In a robot's neck a braided cable harness, 8 mm thick, rises behind a moving cradle and twists as the head turns 60° each way. Something on the cradle must keep it in place without gripping it. The cradle's rear leg offers a flat upright face, 34 mm wide, with two M3 threads 25 mm apart, level with each other and centred. The neck's soft wall stands about 13 mm behind that face. The harness must run upright, slide and turn freely, and not chafe over years of daily indoor use; apart from its own drag there is no load. Fifty a year.

A closed eye keeps the harness off the moving parts and still lets it slide. The opening is 14 x 9.4 mm: a braid of 8 mm turns freely in it, and the extra width lets it shift sideways as the head turns. It is an oblong because depth is scarce: with 1.5 mm walls the guide stands out 12.4 mm, inside the 13 mm available.

Printed from PA12 powder, eye and foot are one piece. Both mouths of the eye are rounded by 1.2 mm, since the braid bends there and a sharp edge would wear it. The guide is 7 mm high. Its foot is 32 mm wide and 3 mm thick, with two 3.4 mm holes beyond the eye, where a key reaches the screws.

The part in CadQuery (millimetres):

```python
"""Harness guide. Built on the leg's face, with the harness along z."""

import cadquery as cq

GUIDE_EYE = (14, 9.4)
GUIDE_WALL = 1.5
GUIDE_H = 7
GUIDE_SCREW_X = 12.5
SIDES = (1, -1)  # the robot's left and right

GUIDE_Y, GUIDE_FOOT = GUIDE_WALL + GUIDE_EYE[1] / 2, 3  # from the leg's face: the eye's middle, and the seats of the screws

base = cq.Workplane("XY", origin=(0, 0, -GUIDE_H / 2))
foot = base.center(0, GUIDE_FOOT / 2).rect(2 * GUIDE_SCREW_X + GUIDE_H, GUIDE_FOOT).extrude(GUIDE_H)
eye = base.center(0, GUIDE_Y).slot2D(*GUIDE_EYE).extrude(GUIDE_H)
screws = (
    cq.Workplane("XZ")
    .pushPoints([(side * GUIDE_SCREW_X, 0) for side in SIDES])
    .circle(3.4 / 2)
    .extrude(-GUIDE_FOOT)
)

# just around the eye, inside the guide's outline
eye_x, eye_y = [(size + GUIDE_WALL) / 2 for size in GUIDE_EYE]
eye_box = cq.selectors.BoxSelector(
    (-eye_x, GUIDE_Y - eye_y, -GUIDE_H), (eye_x, GUIDE_Y + eye_y, GUIDE_H), boundingbox=True
)

guide = (
    base.center(0, GUIDE_Y)
    .slot2D(*[size + 2 * GUIDE_WALL for size in GUIDE_EYE])
    .extrude(GUIDE_H)
    .union(foot)
    .cut(eye)
    .faces("|Z")
    .edges(eye_box)
    .fillet(GUIDE_WALL - 0.3)
    .cut(screws)
)

result = guide
```
